Servo motor shaft, 50,000 a year, 3,000 rpm, 7.16 N m peak. A belt pulls 245 N at z = −17.5; 98 N acts lengthwise, either way.

From the mounting face, z rearward, it carries:
- −35 to −4: customer's pulley, 19 h6, with a 6 × 6 × 25 key open to the tip and an M6 screw 20 deep.
- −1.5 to 1.9: lips of a 20 mm rubber seal.
- 7 to 21: front bearing, bore 20, fixed both ways. It goes on from the tip.
- 29.5 to 94.5: balance ring (5), rotor core (55), balance ring (5), all pressed on a 22 mm seat. The core's key is 4 wide and stands 1 mm inward.
- 108 to 119: rear bearing, bore 15.
- From 127: encoder, taper bore 9 mm at 1:10, 9 deep, drawn on by an M4 screw.

Everything behind the front bearing goes on from the rear.

The order of fitting shapes this shaft: it is thickest just behind the front bearing and steps down both ways. A 26 mm collar stops the front bearing from behind, and a circlip in a 19 mm groove holds it in front. The collar's other face stops the first balance ring. Rearward the steps are 22, 19.5, 15 and 12, then the taper.

Strength is not the issue. The belt bends the shaft with 245 × 31.5 = 7.7 N m at the front bearing, about 10 MPa on 20 mm. Plain C45 is enough, and its seal track can be hardened locally. The track is 19.8, so the bearing slides over it without scoring it.

It is turned between centres, milled for both keyways, and ground on all seats in one holding so that they run true together. The core's keyway is 1.2 deep and runs out above the neck, so the core slides straight in.

The taper ends 1 mm short of the end of the encoder's bore, which leaves the M4 screw room to draw it tight.

CAD program (CadQuery, mm):

```python
"""Shaft."""

import math
import cadquery as cq

FLANGE_T = 8
NECK_L = 4
HOUSING_L = 109
HOUSING_AT = FLANGE_T + NECK_L
REAR_AT = HOUSING_AT + HOUSING_L
CUP_AT = 5.5
LEAD_IN = 0.5
SHOULDER_T = 1.5
FRONT_BEARING, FRONT_BEARING_AT = (20, 28.6, 47, 14), CUP_AT + SHOULDER_T  # 6204: bore, inner ring, outside, width
REAR_BEARING = (15, 21.4, 35, 11)  # 6202
JOURNAL_GRIP = 0.01
WAVE_H, SHIM_T = 1.7, 0.3
REAR_BEARING_AT = REAR_AT - SHIM_T - WAVE_H - REAR_BEARING[3]
PLATE_AT = FRONT_BEARING_AT + FRONT_BEARING[3]
SHAFT_D, SHAFT_OUT, SHAFT_STEP_AT = 18.99, 35, -3  # 19 h6
KEY = 6
KEY_L = 25
KEYWAY_DEPTH = 3.5
KEYWAY_W = KEY - 0.02  # P9
END_THREAD, END_THREAD_L, END_CENTRE = 6, 20, 7
TRACK_D, TRACK_TO = 19.8, 3  # the seal's track is 0.2 under the bearing that passes over it
CLIP_GROOVE_D = 19
CLIP_GROOVE_W = 1.3
COLLAR_D, CORE_SEAT_D, NECK_D, STUB_D = 26, 22, 19.5, 12
TAPER_D, TAPER, TAPER_L, HUB_THREAD_L, HUB_CENTRE = 9, 0.1, 8, 10, 4.8
SHEET, SHEETS, STACK_AT = 0.5, 110, 34.5
STACK_L = SHEET * SHEETS
CORE_KEY = 4
CORE_KEYWAY = 1.2
RING_T = 5
HUB_AT = 127


def tan(degrees):
    return math.tan(math.radians(degrees))


def turned(*corners):
    """A round piece about Z from its half section, a closed outline through (radius, z)."""
    return cq.Workplane("XZ").polyline(corners).close().revolve(360, (0, 0, 0), (0, 1, 0))


TAPER_AT = HUB_AT - 0.5
SHAFT_END_AT = HUB_AT + TAPER_L
CORE_SEAT_TO = STACK_AT + STACK_L + RING_T + 1


def shaft_profile():
    """Radius and z along the shaft, tip first."""
    out, front, collar, core = SHAFT_D / 2, (FRONT_BEARING[0] + JOURNAL_GRIP) / 2, COLLAR_D / 2, CORE_SEAT_D / 2
    neck, rear, stub, journal_to = NECK_D / 2, (REAR_BEARING[0] + JOURNAL_GRIP) / 2, STUB_D / 2, REAR_BEARING_AT + REAR_BEARING[3] + 1
    cone = lambda z: (TAPER_D - TAPER * (z - HUB_AT)) / 2
    return [
        (out - 0.8, -SHAFT_OUT), (out, 0.8 - SHAFT_OUT), (out, SHAFT_STEP_AT - 1), (TRACK_D / 2, SHAFT_STEP_AT), (TRACK_D / 2, TRACK_TO), (front, TRACK_TO + 0.8),
        (front, PLATE_AT), (collar - LEAD_IN, PLATE_AT), (collar, PLATE_AT + LEAD_IN), (collar, STACK_AT - RING_T), (core, STACK_AT - RING_T), (core, CORE_SEAT_TO - 1), (core - LEAD_IN, CORE_SEAT_TO), (neck, CORE_SEAT_TO),
        (neck, REAR_BEARING_AT), (rear, REAR_BEARING_AT), (rear, journal_to - 1), (rear - LEAD_IN, journal_to), (stub, journal_to), (stub, TAPER_AT),
        (cone(TAPER_AT), TAPER_AT), (cone(SHAFT_END_AT - LEAD_IN), SHAFT_END_AT - LEAD_IN), (cone(SHAFT_END_AT) - LEAD_IN, SHAFT_END_AT),
    ]


shaft = turned((0, -SHAFT_OUT), *shaft_profile(), (0, SHAFT_END_AT))

# circlip groove
shaft = shaft.cut(
    cq.Workplane("XY", origin=(0, 0, FRONT_BEARING_AT))
    .circle(COLLAR_D / 2)
    .circle(CLIP_GROOVE_D / 2)
    .extrude(-CLIP_GROOVE_W)
)

# keyway, open at the tip
shaft = shaft.cut(
    cq.Workplane("YZ", origin=(SHAFT_D / 2 - KEYWAY_DEPTH, 0, -SHAFT_OUT))
    .slot2D(2 * KEY_L, KEYWAY_W, 90)
    .extrude(KEY)
)

# keyway for the core
shaft = shaft.cut(
    cq.Workplane("YZ", origin=(CORE_SEAT_D / 2 - CORE_KEYWAY, 0, (STACK_AT + CORE_SEAT_TO) / 2))
    .slot2D(CORE_SEAT_TO - STACK_AT + CORE_KEY, CORE_KEY, 90)
    .extrude(CORE_KEY)
)

# tapped centre holes
for face, way, thread, depth, mouth in ((-SHAFT_OUT, 1, END_THREAD, END_THREAD_L + 3, END_CENTRE), (SHAFT_END_AT, -1, 4, HUB_THREAD_L + 2.1, HUB_CENTRE)):
    sink = (mouth - thread) / 2 / tan(30)
    shaft = shaft.cut(
        turned((0, face), (mouth / 2, face), (thread / 2, face + way * sink), (thread / 2, face + way * depth), (0, face + way * depth))
    )

result = shaft
```
